A motor and a circuit board sit between two round lids in a towed sewer lamp unit. We need the shell that closes the space between the lids.

- The lids' flanges are 120 in diameter and face each other 356 mm apart.
- Measured from its flange, each lid's spigot is 116.4 in diameter for 10.5 mm, then 114.4 up to 20 mm.
- An O-ring 110 × 2.5 sits in the thinner part, 14 to 17.3 mm from the flange, in a groove 110.3 across.
- Each lid has six radial M5 threads, 60° apart and 6.5 mm from the flange.
- Tow load of 2 kN passes from lid to lid through the shell.
- A heat shield of 132 bore surrounds it.
- It must keep out water at 0.5 bar, and the lids must come out for service without harm to the O-rings.
- Forty are needed a year.

A drawn aluminium tube, 120 outside with a 3 mm wall, is nearly the finished shape, so only its ends are turned. Each end is bored in two steps. The mouth is 116.5 and holds the screw holes; behind a ramp the seat is 114.5, where the O-ring seals. The ring passes the holes without touching their edges and is then squeezed from 2.5 to 2.1 mm, or 16 %.

The wall left at the screws is 1.75 mm. With 2 kN shared by six screws, the bearing stress is 333 / (5 × 1.75) = 38 MPa, which is low for the tube's alloy, 6061-T6, with its yield strength of at least 240 MPa.

A squeezed O-ring holds a lid firmly, so each end has two notches, 12 wide and 2 deep, for a lever behind the flange. They lie between the screw holes.

CAD program (FreeCAD, mm):

```python
"""Drive housing. Z runs along the tube from one end, where a lid's flange seats.
LID_STEP and LID_SCREW_AT count from the lid's outer face, 4 mm (LID_FLANGE) outside that end."""

import FreeCAD as App
import Part
from FreeCAD import Vector

EDGE = 0.5
CLEAR = {2.5: 2.7, 3: 3.4, 4: 4.5, 5: 5.5, 6: 6.6, 10: 11}
HOUSING_D, HOUSING_WALL, HOUSING_MOUTH, HOUSING_SEAT, HOUSING_LONG = 120, 3, 116.5, 114.5, 356  # the O-rings pass the screw holes untouched, in the wider mouth
LID_THICK = 24
LID_FLANGE = 4
LID_STEP = 14.5
LID_RAMP = 2.5
LID_SCREW_AT = 10.5
LID_ANGLES = range(0, 360, 60)
PRY_WIDE, PRY_DEEP = 12, 2


def half_section(*corners):
    """The half section of a round piece, from corners (diameter, z)."""
    points = [Vector(d / 2, 0, z) for d, z in corners]
    return Part.Face(Part.makePolygon(points + points[:1]))


HOUSING_SCREWS = (LID_SCREW_AT - LID_FLANGE, HOUSING_LONG - LID_SCREW_AT + LID_FLANGE)

origin, axis = Vector(0, 0, 0), Vector(0, 0, 1)
step = LID_STEP - LID_FLANGE
end = [
    (HOUSING_D - 2 * HOUSING_WALL, LID_THICK),
    (HOUSING_SEAT, LID_THICK - 2),
    (HOUSING_SEAT, step + LID_RAMP),
    (HOUSING_MOUTH, step),
    (HOUSING_MOUTH, EDGE),
    (HOUSING_MOUTH + 2 * EDGE, 0),
    (HOUSING_D, 0),
]
part = half_section(*end, *[(d, HOUSING_LONG - z) for d, z in end[::-1]]).revolve(origin, axis, 360)

cuts = []
for a in LID_ANGLES:
    for z in HOUSING_SCREWS:
        hole = Part.makeCylinder(CLEAR[5] / 2, 10, Vector(HOUSING_D / 2 - 5, 0, z), Vector(1, 0, 0))
        cuts.append(hole.rotated(origin, axis, a))
for a in (90, 270):  # notches to pry the lids out
    for z in (0, HOUSING_LONG):
        notch = Part.makeBox(10, PRY_WIDE, 2 * PRY_DEEP, Vector(HOUSING_D / 2 - 5, -PRY_WIDE / 2, z - PRY_DEEP))
        cuts.append(notch.rotated(origin, axis, a))

result = part.cut(cuts)
Part.show(result)
```
